Each of the two wings of a tilt-rotor aircraft is screwed down on a small platform inside the fuselage, and must come off again for repair. The datum is the point below the wing's tilt shaft on the centre line, x forward.

Requirements:

- The wing stands on four feet of 10.4 mm at x ±23, y ±23, each with an M3 screw from above. Each foot has a recess below, 4.4 mm wide and 2.25 mm deep, that can locate the wing.
- Nuts for these screws have barrels of 3.9 mm, 4 mm long, and go in from below.
- Side walls: inner faces at y ±28.5, 1.5 mm thick, free to be slotted.
- A cross frame stands ahead, its rear face at x 30.25.
- Motor leads for both wingtips, six leads up to 2.2 mm, come up near x 0, about 15 mm either side of centre.
- Loads: 18 N upward at full thrust; up to 300 N fore and aft if the tilt mechanism jams.

Production is 2,000 a year, two to an aircraft.

Lift is the small load here: 18 N over four screws is 4.5 N each. The 300 N along the aircraft decides the layout. I make the plate 60.5 mm long, so that its front edge butts on the cross frame and is glued there. Two 14 mm tabs on each side pass through the walls and hold it both ways.

It is 2 mm birch plywood, cut by laser. With 4 mm barrels, that thickness leaves 2 mm of each nut standing above the surface. These stubs enter the recesses in the wing's feet, so the wing finds its place before any screw goes in.

The middle is cut out, 24 × 44 mm with 4 mm corners. The motor leads come up through it on both sides of the centre, and the feet's load runs round it in the border, straight to the walls.

CAD program (build123d, mm):

```python
"""Wing deck. Carries a wing's centre support, and butts on the former ahead of it."""

from build123d import *

FOOT_X = 23
FOOT_Y = 23
PLY = 2
RAIL_T = 1.5
TAB_L = 14
RAIL_Y, RAIL_OUT = 28.5, 30
FORMER_AHEAD = 31
DECK_TABS = (-18, 18)
DECK_WINDOW = (24, 44)
BLIND_HOLE = 4
FEET = [(x, y) for x in (-FOOT_X, FOOT_X) for y in (-FOOT_Y, FOOT_Y)]


def tray_outline(span, tabs):
    """A plate between the rails, with tabs through them."""
    with BuildSketch() as outline:
        with Locations((sum(span) / 2, 0)):
            Rectangle(span[1] - span[0], 2 * RAIL_Y)
        with Locations(*[(x, 0) for x in tabs]):
            Rectangle(TAB_L, 2 * RAIL_OUT)
    return outline.sketch


half = FORMER_AHEAD - RAIL_T / 2
with BuildPart() as deck:
    with BuildSketch():
        add(tray_outline((-half, half), DECK_TABS))
        RectangleRounded(*DECK_WINDOW, 4, mode=Mode.SUBTRACT)
        with Locations(*FEET):
            Circle(BLIND_HOLE / 2, mode=Mode.SUBTRACT)
    extrude(amount=PLY)

result = deck.part
```
